Each side of a tracked robot needs one wall that joins chassis, track and brush arms. One design must serve left and right. Datum: mid-length y 0, ground z 0.

- Drive wheel axis (270, 55): gearmotor with a 31.95 mm boss and four M4 on a 44 mm circle.
- Idler axis (-270, 55): 8 mm stub that slides 3 mm outwards and 16 mm inwards.
- Track rollers: M6 at y 0, ±130, z 31.5. Track frame: M4 at y ±195, z 55 ±7.5.
- Cross bars: M4 at y ±155 ±7.5 and ±325 ±7.5, z 144.5.
- Floor pan: M4 at y ±65, ±195, z 33.
- Brush arm pivots: M6 at (±270, 184). Each pin pulls up with 180 N, 22 mm inside the wall.
- Keep within y ±370 and z 18 to 220.
- Light, wet surroundings, 80 a year.

All interfaces lie in one plane, so the wall is a flat 3 mm plate of 6061-T6, laser-cut and anodised. One cut sets wheel, roller and pivot positions together, and a flat plate serves either side as it is.

The body runs from z 22 to 150 and is 680 mm long, with its lower corners cut off by 40 mm. Two ears rise to z 197 for the pivots. A pin's load acts 22 mm inside the wall, 23.5 mm from the middle of the plate, and bends its ear with 180 N x 23.5 mm = 4.2 N m. Just below the pin the ear is about 35 mm wide, 53 mm³ in bending, so it sees 80 MPa. The ears widen to 60 mm at the deck.

The motor boss gets a 32.3 mm hole, the idler stub a slot 8.25 mm wide with 19 mm of travel. Four windows, two of 100 x 80 and two of 90 x 36 mm, take out weight between the bolted places.

The model, in CadQuery:

```python
"""Side plate."""

import math
import cadquery as cq

SIDES = (-1, 1)


def mirrored(x, y):
    return [(a * x, b * y) for b in SIDES for a in SIDES]


def polar(radius, angle):
    return radius * math.cos(math.radians(angle)), radius * math.sin(math.radians(angle))


def bolt_circle(diameter, count=4, start=45):
    return [polar(diameter / 2, start + 360 * k / count) for k in range(count)]


SHEET = 1.5
PLATE = 3
BAR_T = 8
BAR_HOLE = 7.5
CLEAR = {3: 3.4, 4: 4.5, 5: 5.5, 6: 6.6, 8: 9}
BIG_OD = 32
BODY_Y = 340
BELLY_Z = 22
DECK_Z = 150
BOW = 40
UNDER_DECK = DECK_Z - SHEET
BAR_Z = UNDER_DECK - BAR_T / 2
POST = 155
END_BAR_Y = 325
PAN_TABS_Y = (-195, -65, 65, 195)
PAN_TAB_Z = 33
SIDE_WINDOWS = [(100, 80, 60, 92), (90, 36, 245, 113)]  # length, height and middle, behind the tracks
WHEEL_Y, WHEEL_Z = 270, 55
TOOTH_H = 2.5
PULLEY_R = 50
ROLLERS_Y, ROLLER_D = (-130, 0, 130), 48
ROLLER_Z = WHEEL_Z - PULLEY_R + TOOTH_H + ROLLER_D / 2
HOUSING_PCD = 44
TENSION_Y, SLACKEN, TIGHTEN = 195, 16, 3
STUB_D = 8
HOOD_Z = 174
ARM_H = 20
PIVOT_Y, PIVOT_Z, EAR_R = -270, HOOD_Z + ARM_H / 2, 13


def track_holes(plate):
    """Holes for the track's rollers, frame and gearmotor screws, and the idler's slot."""
    return (
        plate
        .pushPoints([(y, ROLLER_Z) for y in ROLLERS_Y]).hole(CLEAR[6])
        .pushPoints([(y, WHEEL_Z + z) for y, z in mirrored(TENSION_Y, BAR_HOLE)]).hole(CLEAR[4])
        .pushPoints([(WHEEL_Y + y, WHEEL_Z + z) for y, z in bolt_circle(HOUSING_PCD)]).hole(CLEAR[4])
        .pushPoints([(-WHEEL_Y + (SLACKEN - TIGHTEN) / 2, WHEEL_Z)])
        .slot2D(SLACKEN + TIGHTEN + STUB_D + 0.25, STUB_D + 0.25)
        .cutThruAll()
    )


def make_side_plate():
    half = [(BODY_Y - BOW, BELLY_Z), (BODY_Y, BELLY_Z + BOW), (BODY_Y, DECK_Z), (-PIVOT_Y + 30, DECK_Z), (-PIVOT_Y + 10, PIVOT_Z + EAR_R), (-PIVOT_Y - 10, PIVOT_Z + EAR_R), (-PIVOT_Y - 30, DECK_Z)]
    plate = (
        cq.Workplane("YZ")
        .polyline(half + [(-y, z) for y, z in reversed(half)]).close()
        .extrude(PLATE / 2, both=True)
        .edges("|X").fillet(5)
        .faces(">X").workplane(origin=(0, 0, 0))
    )
    plate = (
        track_holes(plate)
        .pushPoints([(WHEEL_Y, WHEEL_Z)]).hole(BIG_OD + 0.3)
        .pushPoints([(s * y + dy, BAR_Z) for y in (POST, END_BAR_Y) for s in SIDES for dy in (-BAR_HOLE, BAR_HOLE)]).hole(CLEAR[4])
        .pushPoints([(s * PIVOT_Y, PIVOT_Z) for s in SIDES]).hole(CLEAR[6])
        .pushPoints([(y, PAN_TAB_Z) for y in PAN_TABS_Y]).hole(CLEAR[4])
    )
    for length, height, y, z in SIDE_WINDOWS:
        windows = (
            cq.Workplane("YZ")
            .pushPoints([(s * y, z) for s in SIDES])
            .rect(length, height)
            .extrude(PLATE, both=True)
            .edges("|X").fillet(12)
        )
        plate = plate.cut(windows)
    return plate


result = make_side_plate()
```
